An echo altimeter hangs below a shelf at the front of a towed underwater frame. This part joins the shelf to the plate that carries the sensor.

- Shelf: 316 steel, 6 mm thick. Its underside is the datum.
- Sensor plate: 316 steel, with its upper face 179 mm below the datum and parallel to the shelf. Its end under this part is rounded, 60 mm across.
- Both have a 20 mm drain hole on this part's axis, and water must run straight through.
- The sensor's cable plug, 18 mm across, rises from the plate 57 mm to one side.

The sensor weighs only 1.1 kg, but its lower end is 335 mm below the datum and may be knocked sideways with 500 N when the vehicle is set down. Seawater at depth must not be trapped. Two a year.

A knock of 500 N at 335 mm gives 168 N m at the shelf, from any side. A round tube resists that equally all round, and its bore drains.

DN 25 pipe, 33.7 mm outside with a 3.2 mm wall, has a modulus of 2,139 mm³ and sees 78 MPa. 316 yields at about 205 MPa. The steel matches both plates and welds to them.

The pipe's 27.3 mm bore is wider than the 20 mm drain holes, so it doesn't cover them, and the post floods and empties freely.

On the 60 mm end of the sensor plate, the pipe leaves 13 mm all round for its weld. It stays 31 mm from the cable plug.

The piece is sawn square to 179 mm, the distance between the two faces. It needs no other machining.

The part in OpenSCAD (millimetres):

```openscad
// Altimeter post. Its lower end, on the sensor plate, is at z = 0; the shelf's underside, the datum, is at z = 179.

$fn = 96;

// DN 25 pipe
PIPE_D = 33.7;
PIPE_WALL = 3.2;
SHELF_Z = 395;
SHELF_T = 6;
ALTIMETER_L = 150;
ALTIMETER_FACE = 60;  // the sensor's lower end; this and SHELF_Z are heights above the ground on which the frame stands
FOOT_Z = ALTIMETER_FACE + ALTIMETER_L;
DROP_L = SHELF_Z - FOOT_Z - SHELF_T;
outside = PIPE_D;
bore = PIPE_D - 2 * PIPE_WALL;
length = DROP_L;
eps = 0.01;

difference() {
    cylinder(d = outside, h = length);
    translate([0, 0, -eps])
        cylinder(d = bore, h = length + 2 * eps);
}
```
